Please design the pin on which a swivelling thruster turns. Two pins face each other on each of two axes, and all four should be the same piece.

Take the seat under the pin's head as datum. The outer member is 9.5 to 10 mm thick there and has an M12 x 1 hole right through. The inner member carries a flanged polymer bush, 8 mm bore and 10 mm long, whose flange face lies 11.5 mm from the datum. The pin also limits end play against that flange. It may reach no more than 13 mm past the flange face.

On one axis the head sits in a recess 17 mm across and 4.5 deep. The outer members are anodised aluminium, left bare in the threads and under the heads, and are protected by zinc anodes.

A knock on the thruster puts 2 kN across each pin, spread along the bush. Swing is 15 degrees either way, always in sea water. We need 40 a year.

The pin has to be a screw, a bearing journal and a thrust stop in one, so I turn it from 316 bar. On its own, 316 would corrode in sea water in tight gaps such as the bush and the thread. Here the bare seat under the head joins it to the zinc anodes, so it needs no coating; keep the thread lock off that seat.

The thread ends 11.4 mm below the head. Its end face is the thrust face, and leaves 0.1 mm to the bush's flange. No shims are needed.

The journal is 7.96 mm across and 9.5 long, which nearly fills the bush. The load acts about 4.8 mm from the journal's root: 2,000 x 4.8 / 49.5 mm³ = 194 MPa. That is only just below the 205 MPa yield of annealed 316, but only a knock causes it.

The head is 16 mm across and 3.5 high, so it sinks into the 17 mm recess. A relief 2 mm long under it lets the head seat fully. A 5 mm hexagon socket, 4 mm deep, turns the pin from outside, and thread lock holds it.

The part in FreeCAD (millimetres):

```python
"""Pivot pin. Head, M12 x 1 thread, set with thread lock, and journal; the end of the thread is the thrust face."""

import math

import FreeCAD as App
import Part
from FreeCAD import Vector

PIN_HEAD = 16
PIN_HEAD_H = 3.5
PIN_THREAD = 11.4
PIN_JOURNAL = 9.5
FIT = 0.04
LEAD = 0.5  # lead-in chamfer


def half_section(*points):
    """The section of a turned piece, as (diameter, z)."""
    corners = [Vector(d / 2, 0, z) for d, z in points]
    return Part.Face(Part.makePolygon(corners + corners[:1]))


journal, tip = 8 - FIT, -PIN_THREAD - PIN_JOURNAL
pin = half_section(
    (0, tip), (journal - 2 * LEAD, tip), (journal, tip + LEAD), (journal, -PIN_THREAD),
    (12 - 2 * 0.6, -PIN_THREAD), (12, -PIN_THREAD + 0.6), (12, -2), (10.5, -2), (10.5, 0),
    (PIN_HEAD, 0), (PIN_HEAD, PIN_HEAD_H - LEAD), (PIN_HEAD - 2 * LEAD, PIN_HEAD_H), (0, PIN_HEAD_H),
).revolve(Vector(0, 0, 0), Vector(0, 0, 1), 360)

# Hexagon socket, 5 across flats
radius = 2.5 / math.cos(math.pi / 6)
corners = [Vector(radius * math.cos(i * math.pi / 3), radius * math.sin(i * math.pi / 3), PIN_HEAD_H) for i in range(6)]
socket = Part.Face(Part.makePolygon(corners + corners[:1])).extrude(Vector(0, 0, -4))
pin = pin.cut(socket).removeSplitter()

drill = Part.makeCylinder(5 / 2, 5.5, Vector(0, 0, PIN_HEAD_H - 5.5))
pin = pin.cut(drill).removeSplitter()

result = pin
Part.show(result)
```
